At the bottom of a warehouse ladder the handrail comes down just ahead of the front leg and has to be held to it so that it can be taken off for shipping. Both are upright 25.4 mm square tubes with their outer faces in one plane and their centre lines 55.7 mm apart; the rail ends 66 mm above the floor, and the leg has cross holes for M8 bolts at 86 and 139 mm. This piece joins them on the outside, a second one on the inside helps against sideways loads, and a hand on the rail brings up to 300 N up or down; the yearly number is 2,000.

With both faces in one plane, a flat plate is enough: 3.04 mm S235, laser cut, welded to the rail and bolted to the leg. It is 82.7 mm wide and 112 mm high, starting level with the rail's end.

An upright pull of 300 N acts 55.7 mm from the bolts. Their 53 mm spacing turns that into about 315 N fore and aft on each, besides 150 N upright, which is little for an M8.

The front edge stops 3 mm short of the rail's, where the tube's corner begins to round, so the weld can fill the step beside the plate. The rear edge passes the leg by 4.6 mm. The bolt holes are 9 mm, for play after coating, and a third 9 mm hole between the tubes serves to hang the piece up. The corners are rounded to 3 mm, as legs and hands brush past.

The part in CadQuery (millimetres):

```python
"""Foot plate."""

import cadquery as cq

TUBE = 25.4
HALF = TUBE / 2
PLATE = 3.04
CORNER_R = 3
M8_HOLE = 9
RAIL_FRONT = -43
RAIL_LOW = 66
FOOT_BOLTS = [(HALF, 86), (HALF, 139)]
FOOT_PLATE_H, FOOT_PLATE_BACK, HANG_HOLE = 112, 30, (-19, 122)
FOOT_PLATE_FRONT = RAIL_FRONT - HALF + CORNER_R

result = (
    cq.Workplane("XY", origin=(FOOT_PLATE_FRONT, RAIL_LOW, 0))
    .rect(FOOT_PLATE_BACK - FOOT_PLATE_FRONT, FOOT_PLATE_H, centered=False)
    .extrude(PLATE / 2, both=True)
    .edges("|Z")
    .fillet(CORNER_R)
    .cut(
        cq.Workplane("XY")
        .pushPoints([HANG_HOLE, *FOOT_BOLTS])
        .circle(M8_HOLE / 2)
        .extrude(PLATE, both=True)
    )
)
```
